A brush head hangs on two arms that swing when the crew sets its height. This part is the journal for one arm, outside a fixed side plate.
- Side plate: aluminium 6061-T6, 5 mm thick, with a 9 mm hole on the axis and a solid 12 mm rod end behind it.
- Arm: 12 mm thick, with a polymer bush of 12 mm bore and 14 mm outside pressed in flush.
- An M6 screw runs through everything into the rod and clamps with 6 kN. The arm must still swing.
- Swing: 40 degrees in all, by hand.
- Load across the axis: up to 400 N.
- The arm must not slip off outward.
- Spray and dust. 1,200 a year.

The screw has to clamp hard while the arm stays free, so the clamping force goes through this sleeve and not the arm. The journal is 12.4 mm long for a 12 mm arm, which leaves 0.4 mm of play. An 18 mm flange, 2 mm thick, keeps the arm on.

At the other end a spigot of 8.95 mm centres in the plate. It is 4.5 mm long, half a millimetre short of the rod, so the shoulder presses on the plate itself. That ring has about 37 mm², and 6 kN gives 160 MPa, below the plate's 275 MPa yield.

The journal is 11.95 mm, and 400 N on the bush is 400 / (12 × 12) = 2.8 MPa. Stainless 303 gives the polymer a smooth face that won't rust. Spigot, journal and the 6.2 mm bore are turned in one chucking; the flange is faced afterwards.

The model, in CadQuery:

```python
"""Pivot sleeve."""

import cadquery as cq

EDGE = 0.3  # this sleeve's lead-in
ARM_T = 12
ARM_BUSH = (12, 14)
SLEEVE_SPIGOT = 9

SLEEVE_L = ARM_T + 0.4
FOOT, TOP = -4.5, SLEEVE_L + 2
SPIGOT_R = (SLEEVE_SPIGOT - 0.05) / 2
BODY_R = (ARM_BUSH[0] - 0.05) / 2
HEAD_R = 18 / 2
BORE_R = 6.2 / 2

# (radius, z), with a chamfer on each corner that stands out
half_section = [
    # outside
    (SPIGOT_R - EDGE, FOOT),
    (SPIGOT_R, FOOT + EDGE),
    (SPIGOT_R, 0),
    (BODY_R - EDGE, 0),
    (BODY_R, EDGE),
    (BODY_R, SLEEVE_L),
    (HEAD_R - EDGE, SLEEVE_L),
    (HEAD_R, SLEEVE_L + EDGE),
    (HEAD_R, TOP - EDGE),
    (HEAD_R - EDGE, TOP),
    # bore
    (BORE_R + EDGE, TOP),
    (BORE_R, TOP - EDGE),
    (BORE_R, FOOT + EDGE),
    (BORE_R + EDGE, FOOT),
]

sleeve = (
    cq.Workplane("XZ")
    .polyline(half_section)
    .close()
    .revolve(360, (0, 0, 0), (0, 1, 0))
)

result = sleeve
```
